One sheet of a servo motor's stator core, which is 120 mm long. All sizes are from the shaft axis.
- Rotor: 75 mm diameter, eight poles with magnets that span 40 degrees each, 1500 rpm; about 0.9 T in the air gap of 1 mm.
- Winding: twelve coils, one to a tooth, wound in place from pairs of 0.9 mm wire.
- Housing: aluminium, bore 122 mm, running from -20 to 105 °C. It must hold the core against 30 N m and draw off its heat.
- Two 4 mm dowels reach in from the top of the housing to radius 59.
- End insulators: six pegs of 2.3 mm at radius 57, 60 degrees apart, the first behind a tooth and 90 degrees from the dowels.
- Yearly need: sheets for 10,000 cores.

At eight poles and 1500 rpm the flux alternates at 100 Hz. Sheet of 0.5 mm M400-50A is adequate there, and thinner sheet would need more strokes for the same core. Millions of equal sheets call for a progressive die.

The bore is 77 mm. Each tooth gathers 20.2 mm of air gap, so at 11 mm wide it carries 20.2 x 0.9 / 11 = 1.65 T. The ring behind the slots takes half a pole's flux, and a pole's magnets span 26.9 mm of the bore. Slots that end in a point, 54.9 mm from the axis, would leave the ring 6.2 mm at its thinnest and drive it to 26.9 x 0.9 / 2 / 6.2 = 1.95 T, which all but saturates M400-50A. So each slot ends in a flat 53.9 mm from the axis. The ring is then 7.0 mm at its thinnest and carries 26.9 x 0.9 / 2 / 7.0 = 1.7 T, and the slot loses only 2% of its area. The slot liner's designer is asked to crease the 0.25 mm liner to this flat, and the coil's designer to end the layer nearest the ring 3 mm sooner on each side of the tooth. Slot mouths of 3 mm let the wire pair pass.

The outside is 122.15 mm, 0.15 mm tight in the housing. Aluminium gains 0.12 mm on the steel at 105 °C, so some grip remains. Keyways 4.2 mm wide for the dowels lie behind teeth, where the flux has already parted. Keyways and 3 mm peg holes both repeat every 60 degrees, so sheets can be turned in the stack to even out its height.

The model, in FreeCAD:

```python
"""Stator lamination."""

import FreeCAD as App
import Part
from FreeCAD import Vector
from math import cos, radians, sin, tan

FLANGE = 130
AXIS_H = FLANGE / 2
DOWEL_D = 4
DOWEL_L = 6
SHEET_T = 0.5
STATOR_D, STATOR_BORE, SHRINK_FIT = 122, 77, 0.15  # the housing goes on at 170 C, and still grips when it runs hot
TEETH, TOOTH_W, TOOTH_ROOT, SLOT_TOP, SLOT_MOUTH, SLOT_R = 12, 11, 53, 41, 3, 0.5
SLOT_END = 53.9  # a flat, which leaves the ring 7 mm for half a pole's flux
TOOTH_ANGLE = 360 / TEETH
STACK_HOLE_D, STACK_HOLE_R = 3, 57
KEYWAY_W, KEYWAY_R = DOWEL_D + 0.2, AXIS_H - DOWEL_L - 0.2
ORIGIN, UP = Vector(0, 0, 0), Vector(0, 0, 1)


def turned(point, angle):
    """The point turned about the origin."""
    c, s = cos(radians(angle)), sin(radians(angle))
    return point[0] * c - point[1] * s, point[0] * s + point[1] * c


def lean(length, angle):
    return length * tan(radians(angle))


def outline(points):
    """A face through the points; a third number rounds that corner."""
    corners = [Vector(p[0], p[1], 0) for p in points]
    edges, ends = [], []
    for i, corner in enumerate(corners):
        if len(points[i]) == 2:
            ends.append((corner, None, corner))
            continue
        radius = points[i][2]
        back = (corners[i - 1] - corner).normalize()
        ahead = (corners[(i + 1) % len(corners)] - corner).normalize()
        half = back.getAngle(ahead) / 2
        inward = (back + ahead).normalize()
        reach = radius / tan(half)
        middle = corner + inward * (radius / sin(half) - radius)
        ends.append((corner + back * reach, middle, corner + ahead * reach))
    for i, (start, middle, end) in enumerate(ends):
        edges.append(Part.LineSegment(ends[i - 1][2], start).toShape())
        if middle is not None:
            edges.append(Part.Arc(start, middle, end).toShape())
    return Part.Face(Part.Wire(edges))


HALF_SLOT = TOOTH_ANGLE / 2
SLOT_SHOULDER = (SLOT_TOP, lean(SLOT_TOP, HALF_SLOT) - TOOTH_W / 2 / cos(radians(HALF_SLOT)))
SLOT_CORNER = turned((TOOTH_ROOT, -TOOTH_W / 2), HALF_SLOT)
SLOT_FLAT = (SLOT_END, lean(TOOTH_ROOT / cos(radians(HALF_SLOT)) - SLOT_END, 90 - HALF_SLOT))  # the flat's corner
SLOT_SIDE = [(STATOR_BORE / 2 - 1.5, SLOT_MOUTH / 2), (SLOT_TOP, SLOT_MOUTH / 2), SLOT_SHOULDER, (*SLOT_CORNER, SLOT_R), (*SLOT_FLAT, SLOT_R)]
SLOT = [*SLOT_SIDE, *((p[0], -p[1], *p[2:]) for p in SLOT_SIDE[::-1])]
STACK_HOLES = [turned((STACK_HOLE_R, 0), 2 * k * TOOTH_ANGLE) for k in range(TEETH // 2)]
KEYWAY = [(STATOR_D / 2 + 1, KEYWAY_W / 2), (KEYWAY_R, KEYWAY_W / 2, 0.3), (KEYWAY_R, -KEYWAY_W / 2, 0.3), (STATOR_D / 2 + 1, -KEYWAY_W / 2)]

slot, keyway = (outline(points).extrude(UP * SHEET_T) for points in (SLOT, KEYWAY))

# the seams of the rim and the bore lie in a keyway and a slot
sheet = Part.makeCylinder((STATOR_D + SHRINK_FIT) / 2, SHEET_T).rotated(ORIGIN, UP, TOOTH_ANGLE)
bore = Part.makeCylinder(STATOR_BORE / 2, SHEET_T).rotated(ORIGIN, UP, HALF_SLOT)
sheet = sheet.cut(bore)

slots = [slot.rotated(ORIGIN, UP, HALF_SLOT + k * TOOTH_ANGLE) for k in range(TEETH)]
holes = [Part.makeCylinder(STACK_HOLE_D / 2, SHEET_T, Vector(x, y, 0)) for x, y in STACK_HOLES]
keyways = [keyway.rotated(ORIGIN, UP, (2 * k + 1) * TOOTH_ANGLE) for k in range(TEETH // 2)]
sheet = sheet.cut(slots + holes + keyways).removeSplitter()

result = sheet
Part.show(result)
```
